We need a conductor that holds one end of a bolted fuse link and leads its current to a pair of turning switch blades, 180,000 a year. From the rotor axis, the fuse tag, up to 21 mm wide, lies on a face 42 mm in front; its M5 screw is 36.5 or 47 mm above, and a fitter turns it from the front with only a screwdriver. Housing grooves 2.7 mm wide and 26.2 mm apart at their floors take the edges and the screw's torque, and end 54.1 mm above. The blades run 7 mm to one side of the middle and grip 2.5 mm of thickness at 23.3 mm radius. Their contact spots stand 33 degrees above straight ahead at ON, then either slide to 7 degrees below or leave, parking the blade tips at 64 degrees with 9 mm open. A partition 30 to 32 mm in front has a slit from 2.5 to 27.7 mm above the axis. The current is 100 A, and 5 kA for one second.

With only a screwdriver at the front, the thread must stay in the conductor. Two 6.4 mm holes take M5 clinch nuts from behind, one for each fuse length. They are 10.5 mm apart, which leaves 4.1 mm of copper between them.

The part is stamped from 2.5 mm copper and silver-plated. Its pad is 26 mm wide, so the housing grooves hold both edges and stop it turning with the screw. A right-angle bend leads to the contact, which lies in the blades' plane and passes the partition through its slit. The bend is 14.5 mm long: 100 A / (14.5 x 2.5 mm) = 2.8 A/mm². A 2.6 mm notch separates it from the full width of the pad, so that the copper does not tear there.

The contact edge spans from 14 degrees below straight ahead to 40 above. That keeps the blades' spots on copper from -7 to 33 degrees, and leaves 24 degrees to the parked tips: 9 mm at 21.6 mm radius.

The model, in build123d:

```python
"""Fuse support."""

from math import cos, radians, sin
from build123d import *

DRAFT = 0.6
CHAMBER_X = 30
BAR_T = 2.5
BEND_R = 2
RELIEF = 2.6
CONTACT_Z = 7  # the upper and lower contacts lie on either side of the middle
BEND_Z = CONTACT_Z - BAR_T / 2 - BEND_R
SUPPORT_BEND = (13, 27.5)
SUPPORT_HEEL = 3
PAD_X = 42
PAD_W = 26
PAD_END = 54
FUSE_CENTRES, CLINCH_HOLE = (73, 94), 6.4  # BS 88-2 offset tags A2/A3 and A4; the tag washers span A4's wider slots
KNIFE_R = 21.6
SUPPORT_KNIFE = (-14, 40)
BLADE_R = (15.1, 27)
ARC_R = (24, 28.2, 31.5)


def polar(r, angle):
    return r * cos(radians(angle)), r * sin(radians(angle))


def outline(points):
    """A polygon; a third number rounds that corner."""
    with BuildSketch() as sketch:
        with BuildLine():
            Polyline([p[:2] for p in points], close=True)
        make_face()
        for x, y, r in (p for p in points if len(p) == 3):
            fillet(sketch.vertices().sort_by_distance((x, y, 0))[0], r)
    return sketch.sketch


def circles(d, *centres):
    with BuildSketch() as sketch:
        with Locations(*centres or [(0, 0)]):
            Circle(d / 2)
    return sketch.sketch


def sector(r0, r1, start, end):
    with BuildSketch() as sketch:
        with BuildLine():
            outer = CenterArc((0, 0), r1, start, end - start)
            inner = CenterArc((0, 0), r0, start, end - start)
            Line(inner @ 0, outer @ 0)
            Line(inner @ 1, outer @ 1)
        make_face()
    return sketch.sketch


def pad(sketch, start, end, plane=Plane.XY, draft=DRAFT, mode=Mode.ADD):
    """Extrudes a sketch between two levels of a plane, narrowing by the draft."""
    base, way = plane.offset(start), plane.z_dir * (end - start)
    for face in sketch.faces():
        body = Solid.extrude(base * face, way)
        sides = [f for f in body.faces() if abs(f.normal_at().dot(base.z_dir)) < 0.5]
        add(body.draft(sides, Plane(base.origin, z_dir=way), draft) if draft else body, mode=mode)


def pocket(sketch, start, end, plane=Plane.XY, draft=DRAFT):
    pad(sketch, start, end, plane, draft, Mode.SUBTRACT)


def relief(y, edge):
    return [(y, BEND_Z), (y, BEND_Z - 1.3, 1.2), (y + RELIEF, BEND_Z - 1.3, 1.2), (y + RELIEF, edge, 0.8)]


def knife_tip(start, end):
    """The edge of a fixed contact that faces the rotor."""
    return [(*polar(KNIFE_R, start + (end - start) * k / 3), 1.3) for k in range(4)]


SUPPORT_ROOT = PAD_X - BAR_T - BEND_R
SUPPORT = (PAD_X,
           [*relief(SUPPORT_BEND[1], PAD_W / 2), (PAD_END, PAD_W / 2, 0.8), (PAD_END, -PAD_W / 2, 0.8), (SUPPORT_BEND[0], -PAD_W / 2, 0.8), (SUPPORT_BEND[0], BEND_Z)],
           [(SUPPORT_ROOT, SUPPORT_BEND[0]), (SUPPORT_ROOT - 1, SUPPORT_BEND[0], 1.3), (CHAMBER_X, SUPPORT_HEEL, 3), (*polar(BLADE_R[1] - 1, SUPPORT_KNIFE[0]), 1.3),
            *knife_tip(*SUPPORT_KNIFE), (*polar(ARC_R[2] + 2, SUPPORT_KNIFE[1]), 2), (CHAMBER_X - 4, SUPPORT_BEND[1], 2), (SUPPORT_ROOT, SUPPORT_BEND[1])],
           SUPPORT_BEND)


def contact_bar(front, flat, knife, bend, hole, holes_y):
    with BuildPart() as bar:
        pad(outline(flat), front - BAR_T, front, Plane.YZ, 0)
        pad(Pos(BEND_Z, front - BAR_T - BEND_R) * sector(BEND_R, BEND_R + BAR_T, 0, 90), *bend, Plane.ZX, 0)
        pad(outline(knife), CONTACT_Z - BAR_T / 2, CONTACT_Z + BAR_T / 2, draft=0)
        pocket(circles(hole, *[(y, 0) for y in holes_y]), front - BAR_T, front, Plane.YZ, 0)
    return bar.part


result = contact_bar(*SUPPORT, CLINCH_HOLE, [c / 2 for c in FUSE_CENTRES])
```
